At the end of a robot's full turn, a dog on the column must push a loose stop along a track in the base until a pad halts it. The track is 42 mm wide and 20 mm deep, with 236 mm free between the pads. A plate closes it from above, with a 28 mm wide slot along the middle. The dog is 110 mm wide, passes at 302 mm radius, and its lower edge runs 32 mm above the track's floor. The turn must reach 180° either way and end within 3° beyond. The stop must bear 97 kN, three times the drive's peak; a harder crash should ruin this part before the dog or the base. It has to slide freely after years of dust. 300 a year, plus spares.

The part is a foot that the plate keeps in the track, and a post that the dog meets.

A 70 mm foot leaves (236 − 70) / 2 = 83 mm of travel each way. The dog's half width and the post's make 55 + 20 = 75 mm, so the turn ends 8 mm, or 1.5°, past 180°.

The foot has 0.6 mm of play across and 0.5 mm in height, so dust doesn't jam it. It reaches 6.7 mm under the plate on each side of the slot.

The post is 26 mm wide for the slot and 40 mm long in the direction of the blow. It stands 56 mm high, which gives the dog 24 mm to press on. At 97 kN, with a lever of 24.5 mm above the foot, it sees 343 MPa at its edges, a little over the 305 MPa where C45 this thick starts to yield; the whole section folds only at a higher load. It therefore bends first in a worse crash. It is milled from flat bar in two set-ups.

The part in FreeCAD (millimetres):

```python
"""Stop slider."""

import FreeCAD as App
import Part
from FreeCAD import Vector

TRACK_WIDTH, TRACK_DEPTH = 42, 20
SLIDER_FOOT = (TRACK_WIDTH - 0.6, 70)
SLIDER_THICK = TRACK_DEPTH - 0.5
SLIDER_POST = (26, 40)
SLIDER_HEIGHT = 56


def centred(length, width, height, r):
    """A block centred on the Z axis, standing on XY, with rounded upright edges."""
    block = Part.makeBox(length, width, height, Vector(-length / 2, -width / 2, 0))
    upright = [e for e in block.Edges if e.BoundBox.ZLength > height / 2]
    return block.makeFillet(r, upright)


foot = centred(*SLIDER_FOOT, SLIDER_THICK, 3)
post = centred(*SLIDER_POST, SLIDER_HEIGHT, 3)
slider = foot.fuse(post).removeSplitter()

result = slider
Part.show(result)
```
